Housing for the worm drive that swings a robot hand's thumb. Datum: swivel axis, z = 0 at the top face under the thumb, y back into the palm.

- Shaft in two 8 × 16 × 4 mm ball bearings, the upper from z = −3.6 to 0.4. A cap below z = −12.5 holds the lower one and centres itself in the wheel's room.
- Wheel 20.9 mm across, mid-plane z = −6.7.
- Worm 9.4 mm across, along y at x = 13.1, z = −6.7. On its axis: bearing 3 × 6 × 2 from y = −10, thrust bearing 8 × 3.5 ending at −4.2, thrust bearing 9 × 4 from 7.4, M10 × 0.5 gland from 11.4, motor 10 × 35 from 15.4.
- Worm thrust 104 N, 300 N in a knock.
- Stop pin, 2.5 mm, at radius 12.2, 217.5° from x.
- Fixed to a frame at y = 48.5 and on its foot at z = −12.5, through a palm opening x −6.5 to 19.6.
- Seven thin leads run from under the shaft to the back.
- Visible; 150 a year.

The housing must keep worm and wheel at their centre distance and look finished, so it is one piece of 6061-T6, milled, tumbled and polished. It is 33.6 mm wide and 12.5 mm thick.

Everything on the worm's axis goes in from the back through one stepped bore: 10.02 mm for the motor, M10 × 0.5, then 9.5, 8.2 and 6.02 mm. Each step is smaller than the last, so all are cut in one setting and lie in line. Under the motor only 0.8 mm of wall is left, the price of a slim block.

The wheel's room, 21.2 mm across, opens downward and also centres the cap. A boss 1.1 mm high on top holds the upper bearing under a lip.

Two M2.5 threads fix the block to the frame, one from below and one from behind. An open groove in the underside takes the leads, so they are laid in, not threaded. A screw hole at the front takes grease, and a small hole in the corner lets the old grease out.

The model, in CadQuery:

```python
"""Swivel block."""

import math
import cadquery as cq

PRESS = 0.02
LEAD_IN = 0.25
BOND = 0.02
PIN_D = 2.5  # hardened ISO 8734 dowels, m6, pressed into holes reamed under size
PITCH = {1.6: 0.35, 2: 0.4, 2.5: 0.45, 3: 0.5, 4: 0.7, 8: 1, 10: 0.5, 11: 0.5}
CLEAR = {1.6: 1.8, 2: 2.2, 2.5: 2.7, 3: 3.2}
SUNK = 2.24  # head of an ISO 10642 screw, in diameters
THRUST_T = 4
SEAM_Y = 6.5
SWIVEL_AT, SWIVEL_TURN, SWIVEL_RANGE = (-23, -42, 93), 80, 95
BLOCK_LEFT = -6
BLOCK_RIGHT = 19.1
BLOCK_FRONT = -16
BLOCK_NOSE = (1.5, 16)
BLOCK_CORNER_R = 12
BLOCK_T = 12.5
BLOCK_BACK, BLOCK_NOTCH = SEAM_Y - SWIVEL_AT[1], (3, 37, 2.5)  # behind the notch only a lug goes on to the frame: x, y, corner
WORM_MODULE = 0.7
WORM_D = 8
WHEEL_TEETH = 26
WORM_X, WORM_Z = (WORM_D + WORM_MODULE * WHEEL_TEETH) / 2, -6.7
WHEEL_ROOM = 21.2
RACE_D = 16
RACE_T = 4
RACE_Z = (-3.6, -13.8)
BOSS_D = 19
BOSS_H = 1.1
RACE_LIP = 13.5
FLUTE_Y, FLUTE_D, FLUTE_DEPTH = 7, 3.2, 0.4  # the seam down the block's right flank
STOP_R = 12.2
STOP_Z = -3.2
STOP_AT = 90 + SWIVEL_TURN + SWIVEL_RANGE / 2
WORM_SHOULDERS = (-4.2, 7.4)
WORM_CLAMP = 5.6
WORM_ROOM = 9.5
FRONT_THRUST_D, FRONT_THRUST_T, GLAND_M, GLAND_L = 8, 3.5, 10, 4
NOSE_RACE_D = 6
NOSE_RACE_Y = -10
NOSE_RELIEF = (5, 0.8)
GLAND_Y = WORM_SHOULDERS[1] + THRUST_T
SWIVEL_MOTOR_D = 10
SWIVEL_MOTOR_Y = GLAND_Y + GLAND_L
SWIVEL_CLAMP_Y = 22
GLAND_TAP = GLAND_Y - 1.6
BLOCK_SCREW, BLOCK_BACK_SCREW, BLOCK_TAP = (5.5, 31), (-0.5, -6), 4.8  # (x, y) from below; (x, z) from the back, and its thread's depth
CAP_SCREW, CAP_TOP_SCREW, PLUG_X, PLUG_DEPTH = (3, -12.3), (5, 14.5), 6.5, 10
VENT_D, VENT_AT, VENT_L = 2, -44, 2.2  # old grease leaves by the small hole in the corner
WIRE_W, WIRE_DEPTH, WIRE_WAY = 4.8, 3, [(-2.2, 18), (-2.2, 33.5), (5, 41)]
X, Y, Z = cq.Vector(1, 0, 0), cq.Vector(0, 1, 0), cq.Vector(0, 0, 1)


def turned(point, degrees, about=(0, 0)):
    """The point turned anticlockwise, then carried to `about`."""
    c, s = math.cos(math.radians(degrees)), math.sin(math.radians(degrees))
    return (about[0] + point[0] * c - point[1] * s, about[1] + point[0] * s + point[1] * c)


def belt(circles):
    """An outline on the block's underside that runs anticlockwise round circles (x, y, radius), like a belt; a negative radius is a hollow."""
    runs = []
    for (x0, y0, r0), (x1, y1, r1) in zip(circles, circles[1:] + circles[:1]):
        way = math.atan2(y1 - y0, x1 - x0) + math.asin((r0 - r1) / math.hypot(x1 - x0, y1 - y0))
        ox, oy = math.sin(way), -math.cos(way)
        runs.append(((x0 + ox * r0, y0 + oy * r0), (x1 + ox * r1, y1 + oy * r1)))
    outline = cq.Workplane("XY", origin=(0, 0, -BLOCK_T)).moveTo(*runs[0][0])
    for (_, b), (c, _) in zip(runs, runs[1:] + runs[:1]):
        outline = outline.lineTo(*b)
        if math.dist(b, c) > 1e-6:
            outline = outline.tangentArcPoint(c, relative=False)
    return outline.close()


def hole(at, way, d, depth, mouth=0, point=False):
    """The tool for a hole from `at` along `way`. mouth: the diameter of a 90 degree countersink; point: it ends in the drill's cone."""
    profile = [(0, 0)]
    if mouth:
        profile += [(mouth / 2, 0), (d / 2, (mouth - d) / 2)]
    else:
        profile += [(d / 2, 0)]
    profile += [(d / 2, depth), (0, depth + 0.3 * d if point else depth)]
    tool = cq.Workplane("XZ").polyline(profile).close().revolve(360, (0, 0, 0), (0, 1, 0))
    return cq.Workplane(obj=tool.val().moved(cq.Location(cq.Plane(at, normal=way))))


def seat(at, way, d, depth):
    """A reamed hole with its lead-in."""
    return hole(at, way, d, depth, mouth=d + 2 * LEAD_IN)


def tapped(at, way, m, depth):
    """A blind thread, with the tap drill two pitches deeper."""
    return hole(at, way, m, depth).union(hole(at, way, m - PITCH[m], depth + 2 * PITCH[m], point=True))


BLOCK_CORNER = (BLOCK_RIGHT - BLOCK_CORNER_R, BLOCK_FRONT + BLOCK_CORNER_R)
VENT = (*turned((BLOCK_CORNER_R, 0), VENT_AT, BLOCK_CORNER), WORM_Z), (*turned((-1, 0), VENT_AT), 0)

rear, front = (WORM_X, BLOCK_NOTCH[1], WORM_Z), WORM_SHOULDERS[0]
nose_x, nose_r = BLOCK_NOSE
block = (
    belt([
        (nose_x, BLOCK_FRONT + nose_r, nose_r),
        (*BLOCK_CORNER, BLOCK_CORNER_R),
        (BLOCK_RIGHT, BLOCK_BACK, 0),
        (BLOCK_LEFT, BLOCK_BACK, 0),
        (BLOCK_LEFT - 6, 19.5, -6),
    ])
    .extrude(BLOCK_T)
    .faces(">Z").edges("not >Y").chamfer(0.6)
)
notch = (
    cq.Workplane("XY")
    .box(BLOCK_RIGHT + 5 - BLOCK_NOTCH[0], BLOCK_BACK + 5 - BLOCK_NOTCH[1], BLOCK_T, centered=False)
    .edges("|Z").fillet(BLOCK_NOTCH[2])
    .translate((BLOCK_NOTCH[0], BLOCK_NOTCH[1], -BLOCK_T))
)
block = (
    block.cut(notch)
    .cut(hole((BLOCK_RIGHT - FLUTE_DEPTH + FLUTE_D / 2, FLUTE_Y, 0), -Z, FLUTE_D, BLOCK_T))
    .union(cq.Workplane("XY").circle(BOSS_D / 2).extrude(BOSS_H))
    # The wheel's room, which also takes the cap's spigot, and the upper bearing's seat
    .cut(seat((0, 0, -BLOCK_T), Z, WHEEL_ROOM, BLOCK_T + RACE_Z[0]))
    .cut(seat((0, 0, RACE_Z[0]), Z, RACE_D, RACE_T))
    .cut(hole((0, 0, 0), Z, RACE_LIP, BOSS_H))
    .cut(hole((*turned((STOP_R, 0), STOP_AT), 0), -Z, PIN_D - PRESS, 0.6 - STOP_Z, point=True))
    # Motor, gland, worm and its bearings lie in one stepped bore from the back
    .cut(seat(rear, -Y, SWIVEL_MOTOR_D + BOND, rear[1] - SWIVEL_MOTOR_Y))
)
for d, floor in (
    (GLAND_M, GLAND_TAP),
    (WORM_ROOM, front),
    (FRONT_THRUST_D + 0.2, front - FRONT_THRUST_T),
    (NOSE_RACE_D + BOND, NOSE_RACE_Y),
    (NOSE_RELIEF[0], NOSE_RACE_Y - NOSE_RELIEF[1]),
):
    block = block.cut(hole(rear, -Y, d, rear[1] - floor))
block = (
    block.cut(hole((PLUG_X, BLOCK_FRONT, WORM_Z), Y, 2.5, PLUG_DEPTH, mouth=2.5 * SUNK))
    .cut(hole(*VENT, VENT_D, VENT_L, point=True))
    .cut(hole((BLOCK_LEFT, SWIVEL_CLAMP_Y, WORM_Z), X, 3, WORM_X - BLOCK_LEFT))  # the motor's set screw
    .cut(hole((WORM_X, WORM_CLAMP, -BLOCK_T), Z, CLEAR[2], BLOCK_T + WORM_Z))  # the worm is clamped on the motor's shaft through here
    .cut(hole((*BLOCK_SCREW, 0), -Z, 2.5, BLOCK_T, mouth=4))
    .cut(tapped((BLOCK_BACK_SCREW[0], BLOCK_BACK, BLOCK_BACK_SCREW[1]), -Y, 2.5, BLOCK_TAP))
    .cut(hole((*CAP_TOP_SCREW, 0), -Z, CLEAR[2], BLOCK_T, mouth=2 * SUNK))
    .cut(tapped((*CAP_SCREW, -BLOCK_T), Z, 2, 4.6))
)
for a, b in zip(WIRE_WAY, WIRE_WAY[1:]):  # open groove for the thumb's leads
    block = block.cut(belt([(*a, WIRE_W / 2), (*b, WIRE_W / 2)]).extrude(WIRE_DEPTH))

result = block
```
